Soup gets spilt on a robot's tray. A loose insert should catch it and go to the sink, while the tray stays screwed to the robot.

- The tray's well is 440 × 336 mm at its rim and 12 mm deep. Its walls slope 5° and its corner radius is 12 mm.
- The well's floor has two channels, 28 mm wide and 3 mm deep, with screw heads in them; the insert must bridge these.
- A capacitive sensor beneath the tray notices dishes through the floor. Its range is 25 mm on metal, so the insert must be thin and must not conduct.
- Load: 3 kg of dishes.
- It must hold half a litre, lift out with one finger and stand hot washing.
- It may not rise above the tray's rim.
- 200 a year.

Polypropylene stands hot water and food and doesn't conduct, so it neither suffers in the sink nor screens the sensor. Vacuum forming gives a thin, seamless dish from a simple tool. A 1.5 mm sheet adds little to the sensing distance, and the tray's floor on both sides of each channel supports it.

The outside follows the well with 1 mm of play all round: 436 × 332 mm at the bottom, with the same 5° flare. The flare also lets the piece leave its tool. It doesn't let washed liners nest: with a 1.5 mm wall at 5° each would have to sit 17 mm above the last, and the edge is only 12 mm high. They stack about 10 mm apart.

The edge is 12 mm high, level with the tray's rim.

A notch in the edge, 40 mm wide and 4 mm deep, would give a finger no hold: there is nothing to hook under, and the tray's wall would stand only 1.2 mm behind it. So the liner is lifted by a loop of 1 mm nylon line that reaches 25 mm inward from two 1.5 mm holes in the middle of the front wall, 40 mm apart and 3.5 mm below the edge. The line runs outside the wall from hole to hole, where 1.3 mm is free, and its ends are knotted together inside: a knot is about 3 mm thick and wouldn't fit between liner and tray. Below the holes 6.2 mm of depth remains, and over the floor's area that holds about 0.9 litre.

One finger in the loop lifts out the empty liner, which weighs about 0.2 kg. With a spill in it, the finger only raises the front edge, and the other hand then takes the liner from below. Half a litre would run over the rear edge with the front only about 16 mm up, so most of a spill that large is soaked up with a cloth first.

The model, in build123d, without the loop:

```python
"""Tray liner. It lies in the upper tray's well, catches what is spilt, and lifts out for washing."""

import math
from build123d import *

DOWN = (Align.CENTER, Align.CENTER, Align.MAX)
RIM_WIDTH = 20
TRAY_DRAFT = 5
TRAY_DEPTH = 12
TRAY_CORNER = 24
WELL_ROUND = 3
UPPER_TRAY_HALF = 240
UPPER_TRAY_Y = (-564, -188)
LINER_T, LINER_PLAY = 1.5, 1  # the white liner of the upper tray
LOOP_HOLE, LOOP_PITCH, LOOP_DROP = 1.5, 40, 3.5  # two holes for its lifting loop of 1 mm nylon line; the last is below the edge


def tan(degrees):
    return math.tan(math.radians(degrees))


def drill(d, depth):
    """A hole from the present places down."""
    Cylinder(d / 2, depth, align=DOWN, mode=Mode.SUBTRACT)


def liner_body(inset):
    """The liner as a solid that runs on above its edge: its underside at inset 0, its forming tool at the wall's thickness."""
    margin = RIM_WIDTH + TRAY_DEPTH * tan(TRAY_DRAFT) + LINER_PLAY + inset * (1 - tan(TRAY_DRAFT))
    with BuildPart() as liner:
        with BuildSketch(Plane.XY.offset(inset)):
            RectangleRounded(2 * (UPPER_TRAY_HALF - margin), UPPER_TRAY_Y[1] - UPPER_TRAY_Y[0] - 2 * margin, TRAY_CORNER / 2 - inset)
        extrude(amount=2 * TRAY_DEPTH, taper=-TRAY_DRAFT)
        fillet(liner.edges().group_by(Axis.Z)[0], WELL_ROUND + LINER_T - inset)
    return liner.part


LOOP_AT = Pos(0, (UPPER_TRAY_Y[0] - UPPER_TRAY_Y[1]) / 2 + RIM_WIDTH + LINER_PLAY, TRAY_DEPTH - LOOP_DROP) * Rot(90, 0, 0)  # just outside the front wall; down is inward

with BuildPart() as liner:
    add(liner_body(0))
    split(bisect_by=Plane.XY.offset(TRAY_DEPTH), keep=Keep.BOTTOM)
    add(liner_body(LINER_T), mode=Mode.SUBTRACT)
    with Locations(*(LOOP_AT * Pos(x, 0, 0) for x in (-LOOP_PITCH / 2, LOOP_PITCH / 2))):
        drill(LOOP_HOLE, 2 * LINER_T)

result = liner.part
```
